The elbow of a robot arm houses two motors and a cable loop behind a removable cover. Origin on the elbow axis: x rearward, y up, z along the axis toward the cover.

- The housing's joint face lies at z = 12 from its rear at x = 75 to x = -2, then runs at 45° to x = -85, z = 95.
- The housing's top is at y = 186 and falls at 37° from z = 24 to y = 132.5 at z = 95. Its underside is round, 75 below the axis. The cover carries these surfaces on.
- M4 threads: two along z at x = 82, y = 40 and 115; two square to the slanted face at (-78, 55, 88) and (-11, 177, 21).
- Motor on the axis: 80 square with its corners notched by 13 each way, to z = 98, then 60 across to z = 134.
- Second motor: 60 square, x = -43 to 57, centred at y = 97, z = 50.
- IP54, low mass; 300 a year.

The shape is a deep shell with a sloped roof and a bulge, too much for folded sheet. At 300 a year a sand pattern pays and a die doesn't, so I cast it in A356 with 4 mm walls and mill only the joint and the screws' seats.

Most of the cover stops at z = 95. Only the axis motor needs more, so a tapered lobe rises to z = 145 over it. Inside, its end is at 141, 7 mm clear of the motor. A box of full depth would be heavier and bulkier.

Both joint planes get 2 mm of stock and are milled flat for a bead of sealant. Two ears, 7 mm thick, take the rear screws. The slanted face has two screws that clamp 4 mm of metal at the bottom of 10 mm wide seats. The upper seat is cut open to the roof, because a closed one would leave a feather edge there. Its boss runs up to the roof at its full width of 15 mm, which leaves 2.5 mm of wall between the seat and the motor room. A round boss would leave only 0.5 mm where it meets the roof inside, and a sand core can shift by more than that, so the seat might break through and let water in.

The model, in build123d:

```python
"""Elbow cover."""

import math
from functools import cache
from typing import NamedTuple
from build123d import *

PITCH = {3: 0.5, 4: 0.7, 5: 0.8, 6: 1, 8: 1.25, 10: 1.5, 12: 1.75, 25: 1.5}  # ISO metric coarse, but fine for M25
TAP_DRILL = {3: 2.5, 4: 3.3, 5: 4.2, 6: 5, 8: 6.8, 10: 8.5, 12: 10.2, 25: 23.5}
CLEAR = {3: 3.4, 4: 4.5, 5: 5.5, 6: 6.6, 8: 9, 10: 11, 16: 18}
CHIP_ROOM, DRILL_POINT, JIG_POINT = 2, 140, 118  # pitches drilled past a blind thread; angle of the drill on the mill and in a jig


class Holes(NamedTuple):
    """Equal holes in a face whose z axis points out of the metal."""
    face: Plane
    points: list
    size: float
    depth: float
    kind: str = "tapped"  # or "tapped through", "drilled" (through), "blind", "reamed", "reamed through"
    sink: tuple = ()  # counterbore: diameter, depth
    fine: float = 0  # the pitch of a fine thread
    jig: bool = False  # drilled in a jig, and reamed to its floor

    @property
    def pitch(self):
        return self.fine or PITCH[self.size]

    @property
    def core(self):
        """The drill that goes first."""
        if self.kind.startswith("tapped"):
            return self.size - self.fine if self.fine else TAP_DRILL[self.size]
        return round(self.size - 0.2 * self.kind.startswith("reamed"), 1)

    def at(self, lift=0):
        return [self.face.location * Pos(u, v, lift) for u, v in self.points]


def oblong(x0, x1, y0, y1, radius=0):
    return [(x, y, radius) if radius else (x, y) for x, y in ((x0, y0), (x1, y0), (x1, y1), (x0, y1))]


def up(z):
    return Plane.XY.offset(z)


STOCK = 3
SMALL_STOCK = 2
DRAFT = 1.5
CHEEK_FAR = 30
ELBOW_FRONT = -104
ELBOW_R = 75
ELBOW_TOP = 186
ELBOW_NEAR = 95
ELBOW_FAR = -52
COVER_WALL = 4
CREASE_Y, ROOF_ANGLE, ELBOW_STEP = 132.5, 37, (68, 80)
LOBE_Z, LOBE_BASE, LOBE_TIP = 145, (-66, 49, 58, -66), (-39, 36, 42, -40)  # front, top, rear, bottom
JOINT_Z, SEAM_X = 12, -85  # the cover parts at this height behind, and at 45 degrees from this seam in front
EAR_X, EAR_Y, EAR_R, EAR_T = 82, (40, 115), 8, 7
SEAM = Plane((SEAM_X, 0, ELBOW_NEAR), x_dir=(1, 0, -1), z_dir=(1, 0, 1))
SEAM_SCREWS = Holes(SEAM, [(10, 55), (105, 177)], 4, 10)
SEAM_GRIP = 4
EAR_SCREWS = Holes(up(JOINT_Z), [(EAR_X, y) for y in EAR_Y], 4, JOINT_Z + 6, "tapped through")
SEAM_BOLTS = Holes(SEAM.offset(40), SEAM_SCREWS.points, CLEAR[4], 40, "drilled", (10, 40 - SEAM_GRIP))
SEAM_NOTCH = [SEAM_SCREWS.points[1], (SEAM_SCREWS.points[1][0], ELBOW_TOP + 6)]  # the upper screw's seat is open to the roof, so that it leaves no feather edge
EAR_BOLTS = Holes(up(JOINT_Z + EAR_T), EAR_SCREWS.points, CLEAR[4], EAR_T, "drilled", (8, 1))
SOLID, CUT = Mode.ADD, Mode.SUBTRACT


def outline(points):
    """A closed outline; a third number rounds that corner."""
    with BuildSketch() as sketch:
        with BuildLine():
            Polyline(*[p[:2] for p in points], close=True)
        make_face()
        for x, y, radius in (p for p in points if len(p) == 3):
            fillet(sketch.vertices().sort_by_distance((x, y, 0))[0], radius)
    face = sketch.face()
    return face if face.normal_at().Z > 0 else -face


def turn(profile, plane=Plane.XY, mode=SOLID):
    """Revolves an outline of (radius, height) about the plane's z axis."""
    revolve(Plane(plane.origin, x_dir=plane.x_dir, z_dir=-plane.y_dir) * outline(profile), Axis(plane.origin, plane.z_dir), mode=mode)


def rod(diameter, start, end, plane=Plane.XY, mode=SOLID):
    turn([(0, start), (diameter / 2, start), (diameter / 2, end), (0, end)], plane, mode)


def prism(shape, plane, height, taper=0, mode=SOLID):
    """Extrudes an outline, or its list of corners, along the plane's z axis."""
    face = outline(shape) if isinstance(shape, list) else shape
    with BuildPart(mode=Mode.PRIVATE) as block:
        extrude(face, abs(height), taper=taper)
        if block.part.center().Z * height < 0:
            mirror(about=Plane.XY, mode=Mode.REPLACE)
    add(plane * block.part, mode=mode)


def drilled_depth(holes):
    return holes.depth + (CHIP_ROOM * holes.pitch if holes.kind == "tapped" else holes.kind == "reamed" and not holes.jig)


def drill(*groups):
    """Cuts groups of holes; threads are plain, at their major diameter."""
    for holes in groups:
        r, end, core, floor = holes.size / 2, holes.depth, holes.core / 2, drilled_depth(holes)
        point = (0, -floor - core / math.tan(math.radians((JIG_POINT if holes.jig else DRILL_POINT) / 2)))
        mouth = [(holes.sink[0] / 2, 1), (holes.sink[0] / 2, -holes.sink[1]), (r, -holes.sink[1])] if holes.sink else [(r, 1)]
        if holes.kind in ("tapped", "reamed"):
            tip = [(r, -end), (core, -end), *[(core, -floor)] * (floor > end), point]
        elif holes.kind == "blind":
            tip = [(r, -end), point]
        else:
            tip = [(r, -end - 1), (0, -end - 1)]
        with BuildPart(mode=Mode.PRIVATE) as tool:
            turn([(0, 1), *mouth, *tip])
        add([tool.part.moved(place) for place in holes.at()], mode=CUT)


ACROSS = Plane((0, 0, 0), x_dir=(0, 0, 1), z_dir=(-1, 0, 0))  # looking forward: x toward the cover, y up


def roof(z, wall=0):
    """Height of the sloped roof that housing and cover share."""
    return CREASE_Y + (ELBOW_NEAR - z) * math.tan(math.radians(ROOF_ANGLE)) - wall / math.cos(math.radians(ROOF_ANGLE))


def under_roof(y, wall=0):
    return ELBOW_NEAR - (y - roof(ELBOW_NEAR, wall)) / math.tan(math.radians(ROOF_ANGLE))


def elbow_side(front, rear, bottom, z):
    """Side view: upright at front and rear, round under the joint, with a slanted chin."""
    r = rear - 1
    return up(z) * outline([(front, 220), (front, -12, 25), (-42 + (front - ELBOW_FRONT) / 2, -bottom, r - 8), (rear, -bottom, r - 2), (rear, 220)])


def lobe_side(front, top, rear, bottom, z):
    r = (top - bottom) / 2
    return up(z) * outline([(front, top, r - 6), (front, bottom, r), (rear, bottom, min(r, rear - front - r) - 3), (rear, top, 5)])


@cache
def elbow_box(wall=0):
    """The motor room's outside; with a wall, its inside."""
    top, (low, high) = ELBOW_TOP - wall, ELBOW_STEP
    floor = -4 if wall else -CHEEK_FAR - STOCK
    with BuildPart() as box:
        loft([elbow_side(ELBOW_FRONT + wall + front, ELBOW_R - wall - rear, ELBOW_R - wall - bottom, z)
              for z, front, rear, bottom in ((ELBOW_FAR + wall, 1.5, 1.5, 1.5), (0, 0, 0, 0), (ELBOW_NEAR - wall, 4, 10, 4))], ruled=True)
        prism([(110, -90), (110, roof(110, wall)), (under_roof(top, wall), top, 10), (0, top + 0.5), (ELBOW_FAR - 8, top - 0.6),
               (ELBOW_FAR - 8, high + wall * 0.6 + 5), (floor, low + wall * 0.6), (floor, -90)], ACROSS.offset(-100), 220, mode=Mode.INTERSECT)
        near = box.faces().sort_by(Axis.Z)[-1].edges()
        eaves = box.edges().filter_by(lambda e: e.bounding_box().min.Y > CREASE_Y - 8 and e.bounding_box().size.X < 20 and e.bounding_box().size.Z > 3)
        fillet(near + eaves, 3 if wall else 4)
    return box.part


@cache
def elbow_lobe(wall=0):
    shrink = lambda s: (s[0] + 0.5 * wall, s[1] - 0.8 * wall, s[2] - 0.8 * wall, s[3] + 0.5 * wall)  # an even wall on its slopes
    with BuildPart() as lobe:
        loft([lobe_side(*shrink(LOBE_BASE), ELBOW_NEAR - wall - 1), lobe_side(*shrink(LOBE_TIP), LOBE_Z - wall)], ruled=True)
        fillet(lobe.edges().group_by(Axis.Z)[-1], 2.5)
    return lobe.part


def cover_side(shift):
    """All that lies on the cover's side of the joint, moved by shift toward the cover."""
    knee = SEAM_X + ELBOW_NEAR - JOINT_Z + shift * (math.sqrt(2) - 1)
    with BuildPart() as space:
        prism([(knee, JOINT_Z + shift), (200, JOINT_Z + shift), (200, 200), (knee - 200 + JOINT_Z + shift, 200)], Plane.XZ.offset(-250), 400)
    return space.part


@cache
def elbow_cover_outside():
    with BuildPart() as cover:
        add(elbow_box())
        add(elbow_lobe())
        for y in EAR_Y:
            prism(oblong(ELBOW_R - 5, EAR_X + EAR_R, y - EAR_R, y + EAR_R, 4), up(JOINT_Z - STOCK), EAR_T + STOCK, DRAFT)
        add(cover_side(-SMALL_STOCK), mode=Mode.INTERSECT)
    return cover.part


@cache
def elbow_cover_room():
    with BuildPart() as room:
        add(elbow_box(COVER_WALL))
        add(elbow_lobe(COVER_WALL))
        rod(15, -10, 36, Plane(SEAM_SCREWS.at()[0]), CUT)
        with BuildSketch(SEAM.offset(-10)):  # the upper boss keeps its width up to the roof, for a round one leaves too thin a wall beside the open seat
            SlotArc(Edge.make_line(*SEAM_NOTCH), 15)
        extrude(amount=46, mode=CUT)
    return room.part


with BuildPart() as cover:
    add(elbow_cover_outside())
    add(elbow_cover_room(), mode=CUT)
    add(cover_side(0), mode=Mode.INTERSECT)
    with BuildSketch(SEAM.offset(SEAM_GRIP)):
        SlotArc(Edge.make_line(*SEAM_NOTCH), SEAM_BOLTS.sink[0])
    extrude(amount=SEAM_BOLTS.sink[1], mode=CUT)
    drill(SEAM_BOLTS, EAR_BOLTS)

result = cover.part
```
